The fixed body of a robot joint, between gear and electronics. Depths run rearward from the front face; angles are seen from the rear.

- Front: twelve M4 on a 102 mm circle from 0° clamp a 110 mm gear brim, at up to 6.2 kN each. Four M3 heads, 5.5 × 3 mm, stand there at 45° and every 90°. A 4 mm dowel at 15° takes 1 kN.
- A 91 mm plate enters 2.5 mm, with six M2 on an 85 mm circle. A 91 × 1 mm O-ring surrounds it.
- Steel stator: 80 mm outside, from 3.7 to 16.7 mm, 3 N m, up to 90 °C. Its rear winding is 73 mm across.
- Rear face at 25.8 mm: a 75 mm spigot enters 4.5 mm. Four M2.5 on an 80 mm circle from 20°; on 81 mm, four at 90/170/250/330° and a 2.5 mm dowel at 0°.
- A 90 mm cover follows.
- 1,000 a year.

The bearing and gear seats must share one axis, so all three inner seats are turned in one chucking from thick-walled 7075-T6 tube.

The stator seat is 79.91 mm, up to a shoulder at 16.7 mm. At 140 °C it grows by 80 × 23.5e-6 × 120 = 0.23 mm, so the cold stator drops in with about 0.14 mm of play. Aluminium outgrows steel in service, so a 5 mm wide groove of 80.1 mm diameter holds epoxy between two centring lands.

The shrunk stator widens the body. The flange and front recess are therefore cut 0.03 mm small, and the rear seat 0.02 mm.

The 12 mm flange is threaded right through. With only 8 mm engaged, 6.2 kN over about 50 mm² of thread is 124 MPa in shear. Four pockets, 6 mm wide and 3.3 mm deep, sink the M3 heads. Behind the flange the barrel drops to 90 mm, which leaves 5 mm of wall round the stator.

CAD program (CadQuery, mm):

```python
"""Motor housing."""

from math import cos, hypot, radians, sin
import cadquery as cq

OUTSIDE_D = 110
BARREL_D = 90
PLATE_T, SPLINE_T, NECK_L, RING_W, BRIM_T = 3.5, 9, 3.2, 18.6, 3
FLANGE_T = 12
HOUSING_L = 25.8
Z_INNER = PLATE_T + SPLINE_T
Z_RING = Z_INNER + NECK_L
Z_BRIM = Z_RING + RING_W
Z_HOUSING = Z_BRIM + BRIM_T
EDGE, LEAD = 0.3, 0.5  # broken edge, lead-in
MOUTH = 0.5  # a chamfered hole is so much wider at its face
PITCH = {2: 0.4, 2.5: 0.45, 3: 0.5, 4: 0.7}
CLEAR = {2: 2.4, 2.5: 2.9, 3: 3.4, 4: 4.5}
GLAND_W = 1.4
GLAND_H = 0.8
DOWEL_TIGHT = 2.48
DOWEL_DEPTH = 3.6


def spaced(count, first=0):
    return [first + k * 360 / count for k in range(count)]


FIXING_PCD, FLANGE_CHAMFER = 102, 1
FIXINGS_AT = spaced(12)
BRIM_SCREWS_AT = spaced(4, 45)
HEAD_POCKET_D, HEAD_POCKET_H = 6, 3.3  # for an M3 cap head
GEAR_DOWEL_AT = 15
GEAR_DOWEL_D = 4
GEAR_DOWEL_TIGHT = 3.98
GEAR_DOWEL_DEPTH = 7.3
BRIM_BORE = 91
STATOR_D = 80
STACK = 13
Z_STACK = 41
HOUSING_BORE, RECESS_H = 75, 2.5
SHRINK = 0.09  # the stator drops into the housing at 140 C; the seat's two lands centre it
BOND_D, BOND_W = 80.1, 5  # the groove between the lands holds the epoxy that keeps the stator when the housing is hot
FLANGE_SWELL, BARREL_SWELL = 0.03, 0.02  # the stator widens the housing by so much, so its fits are cut that much small
FRONT_PCD, FRONT_SCREWS_AT = 85, spaced(6, 15)
CARRIER_PCD, CARRIER_SCREWS_AT, CARRIER_DOWEL_AT = 80, spaced(4, 20), 0
COVER_PCD = 81
COVER_SCREWS_AT = (90, 170, 250, 330)
STATOR_STOP, STATOR_SEAT_D = Z_STACK + STACK - Z_HOUSING, STATOR_D - SHRINK
BOND_FROM, BOND_TO = STATOR_STOP - (STACK + BOND_W) / 2, STATOR_STOP - (STACK - BOND_W) / 2
BOND_GROOVE = [(STATOR_SEAT_D, BOND_FROM - LEAD), (BOND_D, BOND_FROM), (BOND_D, BOND_TO), (STATOR_SEAT_D, BOND_TO + LEAD)]
FLANGE_D, RECESS_D, CARRIER_SEAT_D = OUTSIDE_D - FLANGE_SWELL, BRIM_BORE - FLANGE_SWELL, HOUSING_BORE - BARREL_SWELL
HOUSING_OUTSIDE = [(FLANGE_D, 0, EDGE), (FLANGE_D, FLANGE_T, FLANGE_CHAMFER), (BARREL_D, FLANGE_T), (BARREL_D, HOUSING_L, 0.2)]
HOUSING_INSIDE = [(BRIM_BORE + 2 * GLAND_W, 0), (BRIM_BORE + 2 * GLAND_W, GLAND_H), (RECESS_D, GLAND_H, EDGE), (RECESS_D, RECESS_H),
                  (STATOR_SEAT_D, RECESS_H, EDGE), *BOND_GROOVE, (STATOR_SEAT_D, STATOR_STOP), (CARRIER_SEAT_D, STATOR_STOP, EDGE), (CARRIER_SEAT_D, HOUSING_L, EDGE)]
FRONT_TAP = 4.4
HOUSING_TAP = 6.2


def polar(r, angle):
    return r * cos(radians(angle)), r * sin(radians(angle))


def around(body, pcd, angles, z=0, front=False):
    """Places on a circle. Holes run toward the front face (z = 0), or with front, rearward."""
    side = -1 if front else 1
    plane = cq.Plane(origin=(0, 0, z), xDir=(1, 0, 0), normal=(0, 0, side))
    return body.copyWorkplane(cq.Workplane(plane)).pushPoints([polar(pcd / 2, side * a) for a in angles])


def outline(corners):
    """Points (radius, z) round a closed section, with its chamfers."""
    points = []
    for k, (d, z, *cut) in enumerate(corners):
        if not cut:
            points.append((d / 2, z))
            continue
        for d1, z1, *_ in (corners[k - 1], corners[(k + 1) % len(corners)]):
            share = cut[0] / hypot((d1 - d) / 2, z1 - z)
            points.append((d / 2 + (d1 - d) / 2 * share, z + (z1 - z) * share))
    return points


def drilled(d, thread):
    """Depth of the tap drill under a blind thread."""
    return thread + 2 * PITCH[d]


def blind_thread(places, d, thread):
    return places.cboreHole(d - PITCH[d], d, thread, drilled(d, thread))


housing = (
    cq.Workplane("XZ")
    .polyline(outline(HOUSING_OUTSIDE + HOUSING_INSIDE[::-1]))
    .close()
    .revolve(360, (0, 0), (0, 1))
)
housing = around(housing, FIXING_PCD, FIXINGS_AT, FLANGE_T).cskHole(4, CLEAR[4], 90)  # M4
housing = around(housing, FIXING_PCD, BRIM_SCREWS_AT, front=True).hole(HEAD_POCKET_D, HEAD_POCKET_H)
housing = around(housing, FIXING_PCD, BRIM_SCREWS_AT, FLANGE_T).cskHole(CLEAR[3], CLEAR[3] + MOUTH, 90)
housing = around(housing, FIXING_PCD, [GEAR_DOWEL_AT], front=True).cskHole(
    GEAR_DOWEL_TIGHT, GEAR_DOWEL_D + MOUTH, 90, GEAR_DOWEL_DEPTH + 0.6
)
housing = blind_thread(around(housing, FRONT_PCD, FRONT_SCREWS_AT, RECESS_H, front=True), 2, FRONT_TAP)
housing = blind_thread(around(housing, CARRIER_PCD, CARRIER_SCREWS_AT, HOUSING_L), 2.5, HOUSING_TAP)
housing = blind_thread(around(housing, COVER_PCD, COVER_SCREWS_AT, HOUSING_L), 2.5, HOUSING_TAP)
housing = around(housing, COVER_PCD, [CARRIER_DOWEL_AT], HOUSING_L).hole(DOWEL_TIGHT, DOWEL_DEPTH + 0.6)

result = housing
```
